Needles of a probe card touch down on this part, or on a 50.8 mm check wafer lying on it, and each contact closes a lamp circuit of up to 10 V and 0.1 A. Measured from the face of the seat below it, which is 25 mm across with one side cut off 11.5 mm from the axis and has a central M5 thread 10.5 mm deep, the contact face must lie at +9.5 mm and be parallel to the seat within about 3 µm, since the guides below use up 7 of the 10 µm allowed. All needles together press with 25 N inside a 45 mm circle, the face is wiped with isopropanol and wears, the operator must be able to change the part from above without tools, and 100 are needed a year.

A contact face that wears should come off by hand, so the part is a plain disc on its own M5 stem. It is turned from C360 brass, which conducts and machines well, stress-relieved so that it stays flat, lapped parallel, then plated with nickel and gold to keep the contact clean.

The disc is 50.8 mm across, like the wafer. A 0.7 mm bevel leaves 49.4 mm flat, more than the 45 mm needle circle. At 9.5 mm thick it hardly bends: 25 N on a 10 mm overhang, taken as a strip 25 mm wide, gives under 0.1 µm.

Needles at the edge of their circle try to tip the disc over the seat's flat side. The stem must hold 25 × 11 / 11.5 = 24 N against this, which hand tightening easily gives. The stem is 9 mm long, so it ends short of the thread's bottom, and a 2 mm relief at its root lets the underside seat fully.

The part in CadQuery (millimetres):

```python
"""Chuck."""

import math
import cadquery as cq

COARSE = {2.5: 0.45, 3: 0.5, 4: 0.7, 5: 0.8, 6: 1}
CHAMFER = 0.5
RELIEF = 2
CHUCK_D = 50.8
CHUCK_T = 9.5
CHUCK_BEVEL = 0.7
STEM_D = 5
STEM_L = 9


def stud(d, z0, z1):
    """A thread from a shoulder at z0 to its tip at z1, with relief and chamfer."""
    start = z0 + math.copysign(RELIEF, z1 - z0)
    relief = (
        cq.Workplane("XY", origin=(0, 0, z0))
        .circle(d / 2 - 0.7 * COARSE[d])
        .extrude(start - z0)
    )
    thread = (
        cq.Workplane("XY", origin=(0, 0, start))
        .circle(d / 2)
        .extrude(z1 - start)
        .faces(cq.selectors.NearestToPointSelector((0, 0, z1)))
        .edges()
        .chamfer(0.7 * COARSE[d])
    )
    return relief.union(thread)


chuck = (
    cq.Workplane("XY")
    .circle(CHUCK_D / 2)
    .extrude(CHUCK_T)
    .faces(">Z")
    .edges()
    .chamfer(CHUCK_BEVEL)
    .faces("<Z")
    .edges()
    .chamfer(CHAMFER)
    .union(stud(STEM_D, 0, -STEM_L))
)

result = chuck
```
